- A combat robot's battery is connected by a plug and socket that the driver pulls apart by hand through the lid. This piece lies on the battery, keeps it down, and holds the joined connector, even upside down.
- Datum: the centre of the battery's top face; x rearward, y across, z up, in mm.
- Battery: 25 along x and 62 along y, on springy foam. The bay is 25.4 long.
- Lid: underside at z 10.5, with an opening 18 along x and 50 along y, centred at x 4.7.
- Connector: 10.2 wide and 5.2 thick, lying along y, with leads from both ends.
- Load: up to 100 N on the lid.
- Battery and tray lift out between fights.
- Build quantity: three a year.

The lid can do the clamping if the tray fills the height between battery and lid, so it is 10.5 mm high. It has two long walls, 1.5 mm thick and 54 mm long. The front one could carry all of the lid's push: 100/81 is just over 1 MPa. The rear one lies under the opening, so the lid holds only its ends, 2 mm each. Both walls stand equally far from the battery's middle, so these ends take about half the push: 50/(2 x 2 x 1.5) is about 8 MPa, still well below the 40 MPa that PA12 bears. The ends are open for the leads.

A strap across the underside hooks 3 mm down over the battery's ends, with 0.5 mm of play each side, so the tray can't shift along it.

The connector snaps between two jaws under the lid's opening. It rests on a pad 2 mm above the floor. Each jaw is 0.9 mm thick with a small barb, and bends 0.4 mm to let the connector by. Over a free length of 7.2 mm that strains the root by 1.5 x 0.9 x 0.4/7.2² = 1 %, which PA12 takes again and again.

The jaws, walls and hooks make this a natural powder print, built lying on one long wall, so that the layers run along the jaws and not across their roots.

CAD program (build123d, mm):

```python
"""Link tray. The lid presses it on the battery."""

from build123d import *

SIDES = (-1, 1)  # front, rear
GAP = 0.2  # between a print and its neighbour
BODY_TOP = 51
BAY_BACK = 179.5
BAY_Z = 7.5
OPENING_L = 50
BATTERY_SIZE, PAD_T, TRAY_T = (25, 62, 30), 3, 1.5
BATTERY_X = BAY_BACK - GAP - BATTERY_SIZE[0] / 2
TRAY_Z = BAY_Z + PAD_T + BATTERY_SIZE[2]
FENCE_Y = BATTERY_SIZE[1] / 2 + 0.5
LINK_W = 10.2
LINK_T = 5.2
CLIP_X, CLIP_L, CLIP_T, CLIP_PAD, CLIP_BARB = 170.5, 8, 0.9, 2, 0.45
UP = (Align.CENTER, Align.CENTER, Align.MIN)

width, length, height = BATTERY_SIZE[0], OPENING_L + 4, BODY_TOP - TRAY_Z
with BuildPart() as tray:
    Box(width, length, height, align=UP)
    with Locations((0, 0, TRAY_T)):
        Box(width - 2 * TRAY_T, length, height, align=UP, mode=Mode.SUBTRACT)
    with BuildSketch(Plane.YZ):  # a strap that hooks over the battery's ends
        with Locations((0, TRAY_T)):
            Rectangle(2 * (FENCE_Y + TRAY_T), 3 * TRAY_T, align=(Align.CENTER, Align.MAX))
        Rectangle(2 * FENCE_Y, 3 * TRAY_T, align=(Align.CENTER, Align.MAX), mode=Mode.SUBTRACT)
    extrude(amount=4, both=True)
    with BuildSketch(Plane.XZ):  # the plugged link snaps in between two jaws, and stays there upside down
        jaw, seat = LINK_W / 2 + 0.05, TRAY_T + CLIP_PAD
        catch, tip = seat + LINK_T - CLIP_BARB, height - GAP
        with Locations((CLIP_X - BATTERY_X, 0)):
            Rectangle(LINK_W - 2, seat, align=(Align.CENTER, Align.MIN))
            for side in SIDES:
                outline = [(jaw, 0), (jaw + CLIP_T, 0), (jaw + CLIP_T, tip), (jaw + 0.1, tip), (jaw - CLIP_BARB, catch + CLIP_BARB), (jaw, catch)]
                Polygon(*[(side * x, z) for x, z in outline[::side]], align=None)
    extrude(amount=CLIP_L / 2, both=True)

result = tray.part
```
